The right thigh of an exoskeleton's wearer is held by a curved metal band. This bracket joins the band to the machine's thigh.

Datum: the thigh tube's axis at knee height; x inward to the wearer, y forward, z up.

- Machine side: a flat face at x = 20, from z = 173 to 201. Its M4 threads are at (y 26, z 193), (17.3, 197.5) and (17.3, 180).
- Band side: the 6 mm band lies against a plane through x = 30.8, z = 230, which leans 8° toward the wearer as it rises. Three countersunk M4 holes lie at y = −7, 7 and 21 at that height, square to the plane.
- A clamp collar fills the space out to x = 21 between z = 207 and 221.
- Load: 380 N forward or back, acting at the middle of the thigh, 110 mm inward of the datum.
- Indoors; 40 a year.

The load acts well inward of the bracket, so it mainly twists it about the upright axis: 380 N × 86 mm = 33 N m. The part is therefore a broad upright plate, 46 mm from front to back.

Its foot is 7 mm thick against the machine's face, with three countersunk holes. Above it the inner face steps to x = 21.5, and the outer face slopes from z = 203.2 to meet the band. The plate so thickens from about 6 mm at the collar to 12 mm at the top.

Both sizes matter. From z = 203.2 the outer face leans 8°, as the band does, and bears on it down to its lower edge. A slope from z = 206.9 would lean 8.7°: the band would touch only near the top and stand nearly 0.5 mm off at its lower edge. And an inner face at x = 21 would touch the collar, with no gap for tolerance or anodising; at 21.5 it clears it by 0.5 mm.

At the thinnest place, 5.8 mm just below the collar, the shear stress is 33,000 / (46 × 5.8² / 3) = 64 MPa, low for 7075-T6. Where the band's three M4 threads run through, square to the band, there is over 9 mm of metal.

Milling from billet gives both faces in one piece, and at 40 a year no forging or casting tool would pay.

The part in FreeCAD (millimetres):

```python
"""Right cuff bracket: the left one, mirrored. So x points outward here, away from the wearer, and the machine's face lies at x = -20."""

import FreeCAD as App
import Part
from FreeCAD import Vector
from math import radians, sin, tan

LEG_X = 212
KNEE_Z = 505
HOUSING_HALF = 20
KNEE_AMP = (2, 136)
LUG_HEIGHT = 28
LUG_Z = 187
CUFF_CENTRE = (102, -5, 724)
CUFF_TILT = 8
CUFF_HALF = 72
STRAP_THICK = 4
X = Vector(1, 0, 0)
CLEAR = {3: 3.4, 4: 4.5, 5: 5.5, 6: 6.6, 8: 9}


def path(points, y):
    """A closed wire at y through corners (x, z) or (x, z, radius)."""
    turns = []
    for k, (x, z, *radius) in enumerate(points):
        here = Vector(x, y, z)
        if not radius:
            turns.append((here,))
            continue
        r = radius[0]
        before, after = points[k - 1], points[(k + 1) % len(points)]
        back = (Vector(before[0], y, before[1]) - here).normalize()
        on = (Vector(after[0], y, after[1]) - here).normalize()
        half = back.getAngle(on) / 2
        turns.append((here + back * (r / tan(half)), here + (back + on).normalize() * (r / sin(half) - r), here + on * (r / tan(half))))
    edges = []
    for turn, following in zip(turns, turns[1:] + turns[:1]):
        if len(turn) == 3:
            edges.append(Part.Arc(*turn).toShape())
        edges.append(Part.LineSegment(turn[-1], following[0]).toShape())
    return Part.Wire(edges)


def countersunk(m, at, along, depth):
    d, sink = CLEAR[m], 2.24 * m + 0.2  # ISO 10642
    head = (sink - d) / 2
    cone = Part.makeCone(sink / 2, d / 2, head, at, along)
    return cone.fuse(Part.makeCylinder(d / 2, depth - head, at + along * head, along))


def tapped(m, at, along, depth):
    return Part.makeCylinder(m / 2, depth + 0.5, at - along * 0.5, along)


CUFF_PLATE = 7
CUFF_BRACKET_SCREWS = [countersunk(4, Vector(HOUSING_HALF + CUFF_PLATE, y, KNEE_AMP[1] + z), -X, CUFF_PLATE) for y, z in ((KNEE_AMP[0] + 24, 57), (17.3, 61.5), (17.3, 44))]
KNEE = App.Placement(Vector(LEG_X, 0, KNEE_Z), App.Rotation(Vector(0, 0, 1), 180))
CUFF = App.Placement(Vector(*CUFF_CENTRE), App.Rotation(Vector(0, 1, 0), -CUFF_TILT))
BAND_THICK = 6
BAND_FACE = CUFF_HALF + STRAP_THICK / 2 + BAND_THICK


def make_left_cuff_bracket():
    place = KNEE.inverse() * CUFF
    high = place.multVec(Vector(BAND_FACE, 0, 18))
    top, face = LUG_Z + LUG_HEIGHT / 2, HOUSING_HALF + CUFF_PLATE
    low = high.z - (high.x - face) / tan(radians(CUFF_TILT))  # where the band's plane meets the foot's face
    inner = HOUSING_HALF + 1.5  # 0.5 clear of the clamp collar
    outline = [(HOUSING_HALF, top - LUG_HEIGHT), (face, top - LUG_HEIGHT), (face, low, 10), (high.x, high.z, 3), (inner, high.z, 3), (inner, top + 3, 10), (HOUSING_HALF, top)]
    piece = Part.Face(path(outline, -14)).extrude(Vector(0, 32 + 14, 0))
    along = place.Rotation.multVec(X)
    band_screws = [tapped(4, place.multVec(Vector(BAND_FACE, y, 0)), along, 11.5) for y in (-16, -2, 12)]
    for hole in CUFF_BRACKET_SCREWS + band_screws:
        piece = piece.cut(hole)
    return piece.removeSplitter()


part = make_left_cuff_bracket()

result = part.mirror(Vector(0, 0, 0), X)
Part.show(result)
```
